- Frame round the clear visor of a toy space suit. It keeps the visor in and should look like riveted metal.
- Datum: the point on the body's upright axis 50 mm below its top; the body is 100 mm across and egg-shaped.
- It fills a recess in the body: 85.5 mm wide, 37.7 mm above and 27.9 mm below the datum, 1.6 mm deep, with edges that point at a spot on the body's axis 5 mm below the datum.
- The visor's flange, 1.1 mm thick, lies on the recess's floor. Seen from the front, its edge is 2.1 mm inside the recess's edge at the sides, 3 mm at the top and 3.7 mm at the bottom, with gaps beside the holes below.
- Four 2.25 mm holes in the recess's floor, running front to back, at (±21.7, +29.8) and (±21.7, -21.1) mm.
- No moving loads, but falls from a table and prying fingers.
- 100,000 a year.

The frame follows a doubly curved skin and carries fine relief, so it is moulded, in grey ABS that needs no paint.

The band is 4.2 to 5.8 mm wide along the skin and stands 0.7 mm proud of the body, so it reads as a separate ring. Its outer edge leaves a 0.1 mm seam in the recess.

Behind, a rebate gives room for the visor's flange. The band covers at least 1.4 mm of it, with 1.1 mm of material above, so the visor can't come out while the frame is in place.

Four pegs, 2 mm across and 3.5 mm long, enter the body's holes and are glued there. The recess's edge places the frame, as the pegs have 0.125 mm of play all round. The glue stays hidden, and a fingernail finds no screw or clip.

Sixteen small cones along the middle of the band look like rivet heads. They taper and stand only about 0.35 mm high. Each stands square to the skin on a sunken base of 1.85 mm in radius, which lays its flanks at 60° to its axis. The axes lean up to 58° from the mould's draw, so all sixteen leave a mould that opens front to back, with at least 2° of draft. With a base of 1.4 mm in radius, and axes that point where the recess's edges do, the flanks at the sides would be undercut by 9°, about 0.08 mm, and the lowest three would lift an edge of their base up to 0.1 mm out of the band.

The part in CadQuery (millimetres):

```python
"""Bezel. The origin is on the body's axis, 117 mm below the datum; -y is the front and z is up."""

from functools import cache
from math import cos, radians, sin, sqrt, tan
import cadquery as cq

DRAFT = 1
EGG_R, EGG_BOTTOM, EGG_WAIST, EGG_TOP = 50, 32, 92, 167  # round in plan
EGG_LOW = [(0, EGG_BOTTOM), (32, EGG_BOTTOM), (EGG_R, 51), (EGG_R, 70), (EGG_R, EGG_WAIST)]
EGG_HIGH = [(EGG_R, EGG_WAIST), (EGG_R, 130), (47, 149), (26, EGG_TOP), (0, EGG_TOP)]
POLE_FLAT = 3
SEAM_Z = 45
VISOR_HALF, VISOR_BOTTOM, VISOR_MID, VISOR_TOP = 42.7, 89.2, 117, 154.6
VISOR_APEX = (0, 0, 112)  # the bezel's edges point at it
BEZEL_BAND = 4.8
FLANGE_INSET = 3.4
RECESS, BEZEL_PROUD, FLANGE_T = 1.6, 0.7, 1.1
RIVETS, RIVET_D = 16, 2
PEG_ANGLES, PEG_D, PEG_L = (58, 122, 238, 302), 2, 3.5


def slope(angle):
    return tan(radians(angle))


def bore(x, z, y0, y1, d):
    """A plain cylinder along y."""
    return cq.Solid.makeCylinder(d / 2, abs(y1 - y0), cq.Vector(x, y0, z), cq.Vector(0, y1 - y0, 0))


@cache
def meridian():
    return cq.Wire.assembleEdges([cq.Edge.makeBezier([cq.Vector(*pole) for pole in poles]) for poles in (EGG_LOW, EGG_HIGH)])


def egg_point(run, depth=0):
    """The radius and height at a depth under the skin, a run from the bottom of the egg."""
    share = min(run / meridian().Length(), 1)
    at, along = meridian().positionAt(share), meridian().tangentAt(share)
    return at.x - depth * along.y, at.y + depth * along.x


@cache
def run_at(z, depth=0):
    low, high = 0, meridian().Length()
    while high - low > 0.001:
        middle = (low + high) / 2
        low, high = (middle, high) if egg_point(middle, depth)[1] < z else (low, middle)
    return low


def skin_y(x, z, depth=0):
    """How far before and behind the middle the skin lies."""
    return sqrt(egg_point(run_at(z, depth), depth)[0] ** 2 - x * x)


def skin_normal(p):
    """The way straight out of the skin at a point on it."""
    foot, tip = (egg_point(run_at(p.z), depth) for depth in (0, -1))
    grow = tip[0] / foot[0] - 1
    return cq.Vector(p.x * grow, p.y * grow, tip[1] - foot[1])


def egg(depth=0):
    """The front half of the egg, a depth under the skin."""
    start, end = run_at(SEAM_Z) - 12 - depth, meridian().Length() - POLE_FLAT
    steps = max(round((end - start) / 7), 4)
    points = [egg_point(start + (end - start) * k / steps, depth) for k in range(steps + 1)]
    ways = [meridian().tangentAt(min(run / meridian().Length(), 1)) for run in (start, end)]
    return (
        cq.Workplane("XZ")
        .spline(points, tangents=[(way.x, way.y) for way in ways], scale=False)
        .lineTo(0, points[-1][1])
        .lineTo(0, points[0][1])
        .close()
        .revolve(180, (0, 0), (0, -1))
    )


def visor_point(angle, inset, depth=0):
    """A point of the visor's outline on the skin."""
    high = VISOR_TOP - VISOR_MID - 0.87 * inset if sin(radians(angle)) > 0 else VISOR_MID - VISOR_BOTTOM - 1.05 * inset
    x, z = (VISOR_HALF - 0.6 * inset) * cos(radians(angle)), VISOR_MID + high * sin(radians(angle))
    return cq.Vector(x, -skin_y(x, z, depth), z)


def visor_outline(inset, y, way):
    """The visor's outline carried to the plane y, each point along its own way."""

    def at(angle):
        p = visor_point(angle, inset)
        return p + way(p) * ((y - p.y) / way(p).y)

    return cq.Wire.assembleEdges(
        [
            cq.Edge.makeSpline(
                [at(a + 15 * k) for k in range(5)],
                tangents=[(at(b + 3) - at(b - 3)) * 2.5 for b in (a, a + 60)],
                parameters=list(range(5)),
                scale=False,
            )
            for a in range(20, 380, 60)
        ]
    )


def drawn(draft):
    return lambda p: cq.Vector(0, 1, 0) + cq.Vector(p.x, 0, p.z - VISOR_MID).normalized() * slope(draft)


def visor_prism(inset, draft=DRAFT, end=3):
    """The outline drawn along y, widening toward the back by the draft."""
    return cq.Solid.makeLoft([visor_outline(inset, y, drawn(draft)) for y in (-60, end)], True)


def visor_cone(inset):
    """The outline drawn toward VISOR_APEX."""
    return cq.Solid.makeLoft([visor_outline(inset, y, lambda p: p - cq.Vector(*VISOR_APEX)) for y in (-8, -60)], True)


def bezel_pegs():
    return [visor_point(angle, FLANGE_INSET - 0.6, RECESS) for angle in PEG_ANGLES]


bezel = (
    egg(-BEZEL_PROUD)
    .intersect(visor_cone(0))
    .cut(visor_cone(BEZEL_BAND))
    .cut(egg(RECESS - 0.03))
)

# The rebate over the visor's flange
bezel = bezel.cut(egg(RECESS - FLANGE_T - 0.06).intersect(visor_prism(FLANGE_INSET - 0.2)))

pegs = cq.Compound.makeCompound([bore(p.x, p.z, p.y - 8, p.y + PEG_L, PEG_D) for p in bezel_pegs()])
bezel = bezel.union(egg(-0.1).intersect(pegs))

# Rivet heads. Their flanks lie at 60 degrees to the axis, so that those at the sides leave the mould too
rivet = cq.Solid.makeCone(RIVET_D / 2 + 0.85, RIVET_D / 2 - 0.45, 0.75)
for k in range(RIVETS):
    at = visor_point(90 + 360 * k / RIVETS, BEZEL_BAND / 2)
    out = skin_normal(at)
    seat = cq.Plane(at + out * (BEZEL_PROUD - 0.4), out.cross(cq.Vector(0, 0, 1)), out)
    bezel = bezel.union(rivet.moved(seat.location))

result = bezel
```
